- Structural barrel of an expulsion fuse. It holds the arc's gas pressure and insulates when the fuse has opened.
- Datum: the tube's lower, open end.
- Inside: a fibre liner, 19.46 mm outside, over the full length.
- Ends: brass sockets bored 25 mm, 36 mm deep at the bottom and 32 mm at the top. From the lower end to the upper socket's floor is 669 mm.
- Two M4 screws at 16 mm, 45 degrees either side of the pull-ring side, reach in to 11.6 mm from the axis.
- A 4 mm pin crosses at 662 mm, on the side away from the rings, with its centre 13.5 mm from the axis.
- Bending near the top when pulled open: 10 N·m.
- Rain and sun. 3,000 a year.

The barrel must be strong against internal pressure and must not conduct, which suits glass fibre in epoxy. Winding it directly onto the liner puts fibres around the circumference and bonds the two without a separate gluing step. It is then ground to 24.8 mm outside, cut to 669 mm, drilled and painted against sun and rain. The lowest 36 mm and the top 32 mm stay bare, because glue on paint holds no better than the paint.

The outside is 24.8 mm, which leaves 0.1 mm for glue in the sockets. The wall is 2.65 mm. Opening the fuse bends it to only 10,000 / 925 = 11 MPa, so the gas pressure, which has to be tested, is the load that matters.

Glue is backed up by shape. Two dimples of 4.2 mm take the screw tips. They are 1.2 mm deep at full width, and the drill's point stops 0.2 mm short of the liner. At the top, the pin cuts a shallow groove 0.9 mm deep across the outside. It locks the tube against turning and pulling out, and does not break through the wall.

The part in OpenSCAD (millimetres):

```openscad
// Fuse tube, lying along x: lower end at x = 0, top at x = -669, pull rings on the +z side.

$fn = 96;

HALF = 350;  // half the length of the separate insulator beside the tube; NECK_X and MOUTH_X count from its middle
PIVOT_X = 50;
PIN_D = 4;
PIN_L = 20;
ANVIL_X = -10;
LINER_D = 19.5;
SEAT_D = 25;
GLUE = 0.1;
TUBE_D = SEAT_D - 2 * GLUE;
FERRULE_FLOOR = 4;
NECK_X = -283;  // groove between the upper ferrule's head and its socket
MOUTH_X = HALF + PIVOT_X + ANVIL_X;
TUBE_L = MOUTH_X - NECK_X - FERRULE_FLOOR;
SCREW_X = -16;
SCREW_ANGLE = 45;
// the screws peg the tube
DIMPLE_D = 4.2;
DIMPLE_DEPTH = 1.2;
DIMPLE_POINT = 1.25;
PIN_X = 11;
PIN_Z = -13.5;
eps = 0.1;

// A round along x.
module barrel(d, x0, x1) {
    translate([x0, 0, 0])
        rotate([0, 90, 0])
            cylinder(d = d, h = x1 - x0);
}

// Grazes the tube, and so keys it.
module ferrule_pin() {
    translate([PIN_X, 0, PIN_Z])
        rotate([90, 0, 0])
            cylinder(d = PIN_D, h = PIN_L, center = true);
}

// A drilled dimple with its point down, open at z = 0.
module dimple() {
    rotate_extrude()
        polygon([
            [0, -DIMPLE_DEPTH - DIMPLE_POINT],
            [DIMPLE_D / 2, -DIMPLE_DEPTH],
            [DIMPLE_D / 2, eps],
            [0, eps]
        ]);
}

module tube_blank(outside, bore) {
    difference() {
        barrel(outside, -TUBE_L, 0);
        barrel(bore, -TUBE_L - eps, eps);
    }
}

difference() {
    tube_blank(TUBE_D, LINER_D);

    for (side = [1, -1])
        translate([SCREW_X, 0, 0])
            rotate([side * SCREW_ANGLE, 0, 0])
                translate([0, 0, TUBE_D / 2])
                    dimple();

    translate([NECK_X - MOUTH_X, 0, 0])
        ferrule_pin();
}
```
